The after part of a patrol boat's starboard side closes the hull between chine and deck. 24 a year.

Datum: keel line under the transom's top; x aft, y to starboard, z up, in mm.
- Inner face: a plane through y 1,220 at z 1,300, leaning outward 10° going up.
- Lower edge on the chine at z 400. Forward edge butts the next side plate at x -2,800.
- After edge meets the transom, from x -90 at z 400 to x 7 at z 856.
- Upper edge meets the deck through (x, z) -2,800, 1,368; -1,059, 1,322; and 7, 856.
- Upright members weld on behind it at x -2,200, -1,500 and -720, and a level one at z 1,000 ahead of x -1,500.
- A rub rail follows the upper edge as far aft as x -1,059, its middle 17 below the edge. It takes five 4.8 tapping screws about 335 apart, the last about 170 ahead of its end.
- Water pressure 5 kPa; salt water.

All the edges lie in one plane, so this plate needs cutting but no rolling. I use 5052-H32, which welds well and stands salt water, laser-cut with square edges that meet the neighbours corner to corner for the weld.

The largest free panel lies between the members at x -1,500 and -720: about 775 mm long and 935 mm high. Clamped at its edges, 4.76 mm plate bears 0.38 x 0.005 x 775² / 4.76² = about 50 MPa. Yield beside a weld is about 90 MPa, so no extra stiffener is needed.

Five 3.8 mm pilot holes take the rub rail's tapping screws. They are drilled square to the plate before welding, while it still lies flat. Paint follows after welding.

The part in CadQuery (millimetres):

```python
"""Starboard side aft."""

import math
import cadquery as cq


def sin(angle):
    return math.sin(math.radians(angle))


def cos(angle):
    return math.cos(math.radians(angle))


def tan(angle):
    return math.tan(math.radians(angle))


FAR = 12000
PILOT = 3.8  # for 4.8 tapping screws
PLATE = 4.76
TRANSOM_T = 12.7
LAND = 20  # flat between two rolled arcs
HALF_BEAM, HALF_BEAM_Z = 1220, 1300
SIDE_RAKE, FLARE = 34, 10
SIDE_RUN, SIDE_ARCS = 3230, [(13000, 5), (3000, 20), (5200, 40)]
CHINE_Z, CHINE_RUN, CHINE_R = 400, 2700, 21000
CROWN = [(-8100, 1408), (-6400, 1440), (-4600, 1458), (-1050, 1362), (50, 872)]
CROWN_FLAT, CAMBER_R = 500, 6500
TRANSOM_HEIGHT, TRANSOM_RAKE = 762, 12  # for a 30 inch leg
SIDE_BUTTS = (-5600, -2800)
SIDE_RULING = cq.Vector(-tan(SIDE_RAKE), tan(FLARE), 1).normalized()
OUTWARD = cq.Vector(0, cos(FLARE), -sin(FLARE))  # square to the flat run of the side
RUB_RAIL_DROP = 17
RUB_RAIL_SCREWS = 22


def inside_side():
    """All that lies inward of a skin that runs forward from the origin and then curves inward."""
    ahead = (cq.Vector(-1, 0, 0) + SIDE_RULING * SIDE_RULING.x).normalized()
    plane = cq.Plane(origin=(0, HALF_BEAM, HALF_BEAM_Z), xDir=ahead, normal=SIDE_RULING)
    x, y, heading = SIDE_RUN, 0, 0
    profile = cq.Workplane(plane).workplane(offset=-FAR).moveTo(-2500, 0).lineTo(x, y)
    for radius, angle in SIDE_ARCS:
        x += radius * (sin(heading + angle) - sin(heading))
        y += radius * (cos(heading) - cos(heading + angle))
        heading += angle
        profile = profile.tangentArcPoint((x, y), relative=False)
        x += LAND * cos(heading)
        y += LAND * sin(heading)
        profile = profile.lineTo(x, y)
    return profile.lineTo(x, FAR / 2).lineTo(-2500, FAR / 2).close().extrude(2 * FAR)


def under_camber(k):
    """All that lies under the k-th straight of the deck."""
    (x0, z0), (x1, z1) = CROWN[k:k + 2]
    plane = cq.Plane(origin=(x0, 0, z0), xDir=(0, 1, 0), normal=(x1 - x0, 0, z1 - z0))
    edge = CROWN_FLAT + CAMBER_R * sin(9)
    return (
        cq.Workplane(plane)
        .workplane(offset=-FAR)
        .moveTo(-CROWN_FLAT, 0)
        .lineTo(CROWN_FLAT, 0)
        .tangentArcPoint((edge, -CAMBER_R * (1 - cos(9))), relative=False)
        .lineTo(edge, -FAR)
        .lineTo(-CROWN_FLAT, -FAR)
        .close()
        .extrude(2 * FAR)
    )


def transom_x(z):
    """The inner face of the transom at this height."""
    return (z - TRANSOM_HEIGHT) * tan(TRANSOM_RAKE) - TRANSOM_T / cos(TRANSOM_RAKE)


# the starboard topsides, to just past the centreline
topsides = cq.Workplane("XY").box(8500, 1480, 1600, centered=False).translate((-8400, -80, 0))
for k in range(len(CROWN) - 1):
    topsides = topsides.intersect(under_camber(k))
topsides = topsides.intersect(inside_side())

# the line in which the side plating meets the deck
sheer = cq.Wire.assembleEdges(
    topsides.faces()
    .filter(lambda f: abs(f.normalAt().dot(SIDE_RULING)) < 1e-4 and f.normalAt().y > 0.3)
    .edges()
    .filter(lambda e: e.BoundingBox().zmin > HALF_BEAM_Z)
    .vals()
)

# side view of the aft length: chine, butt and transom
butt = SIDE_BUTTS[1]
chine_rise = CHINE_R - math.sqrt(CHINE_R**2 - (-butt - CHINE_RUN) ** 2)
aft_length = (
    cq.Workplane("XZ")
    .moveTo(transom_x(CHINE_Z), CHINE_Z)
    .lineTo(-CHINE_RUN, CHINE_Z)
    .tangentArcPoint((butt, CHINE_Z + chine_rise), relative=False)
    .lineTo(butt, 1600)
    .lineTo(transom_x(1600), 1600)
    .close()
    .extrude(-1500)
)

# a plate with square edges
surface = topsides.intersect(aft_length).faces().filter(lambda f: f.normalAt().dot(OUTWARD) > 0.9999).val()
plate = cq.Workplane(obj=cq.Solid.extrudeLinear(surface, OUTWARD * PLATE))

# pilot holes under the rub rail's middle
side_plane = cq.Plane(origin=(0, HALF_BEAM, HALF_BEAM_Z), xDir=(1, 0, 0), normal=OUTWARD)
seats = []
for k in range(RUB_RAIL_SCREWS):
    share = (k + 0.5) / RUB_RAIL_SCREWS
    point = sheer.positionAt(share)
    if point.x > butt:
        down = OUTWARD.cross(sheer.tangentAt(share)).normalized()
        if down.z > 0:
            down = down * -1
        seat = side_plane.toLocalCoords(point + down * RUB_RAIL_DROP)
        seats.append((seat.x, seat.y))

holes = cq.Workplane(side_plane).pushPoints(seats).circle(PILOT / 2).extrude(3 * PLATE, both=True)

result = plate.cut(holes)
```
